Design the push rod that carries the blow of a 0.8 g solenoid plunger to the trip lever of a circuit breaker and then on, through the lever's foot, to the contact arm; 100,000 three-pole breakers a year take one per pole. From the plunger's top face at rest, the plunger has a pocket 2.8 mm in diameter and 1.5 mm deep, a return spring of 2.2 mm inside and 2.8 mm outside diameter stands on that face, the steel core's 1.9 mm bore runs from 9 to 11.7 mm above it, and the lever's rounded foot waits at about 13.5 mm when the contacts are closed. The stroke is 4.5 mm, during which the foot slides across the axis by up to 0.6 mm either way and the arm's spring resists with about 13 N, in a cabinet at 40 °C whose air may be damp.

The rod runs through the magnetic gap between plunger and core. In steel it would lead flux past that gap and weaken the pull. It would also weigh about 0.29 g against 0.06 g in plastic, a real addition to a 0.8 g plunger. I mould it in glass-filled PBT, which stays stiff and swells little in damp air.

The head is 2.75 mm across and 1.5 mm high, with a 0.2 mm chamfer round its underside. It drops into the 2.8 mm pocket and ends flush with the plunger, so that the spring stands on it and alone holds it. A 2.9 mm head, meant to press in, would be too tight: 0.1 mm on 2.8 mm is a squeeze of 3.6%, or about 500 N/mm² in a solid head of this stiff plastic, several times its strength, so the head would shave on the pocket's edge or stand proud.

The rod reaches 12.6 mm above the plunger. At rest its tip is already through the core's bore, yet about 0.9 mm short of the lever, so it does not disturb the latch. The remaining 3.6 mm of stroke drives the lever.

Draft narrows the rod from 1.8 to 1.54 mm. The tip still covers the foot's 0.6 mm of sliding, and 13 N on its 1.9 mm² is only 7 N/mm² in compression. With the foot 0.6 mm off the axis, bending adds 13 × 0.6 / 0.36 mm³ = 22 N/mm²; the sum of 29 N/mm² is still well below the 100 N/mm² or so that glass-filled PBT bears.

The part in OpenSCAD (millimetres):

```openscad
// Striker.

$fn = 96;

DRAFT = 0.6;
STRIKER_D = 1.8;
STRIKER_L = 12.6;
STRIKER_HEAD = [2.75, 1.5];  // diameter, height
HEAD_CHAMFER = 0.2;

head_r = STRIKER_HEAD[0] / 2;
tip_r = STRIKER_D / 2 - STRIKER_L * tan(DRAFT);  // the sides lean in by the draft

rotate_extrude()
    polygon([
        // the head, which drops into the plunger's 2.8 mm pocket; the spring holds it there
        [0, -STRIKER_HEAD[1]],
        [head_r - HEAD_CHAMFER, -STRIKER_HEAD[1]],
        [head_r, HEAD_CHAMFER - STRIKER_HEAD[1]],
        [head_r, 0],
        // the pin
        [STRIKER_D / 2, 0],
        [tip_r, STRIKER_L],
        [0, STRIKER_L]
    ]);
```
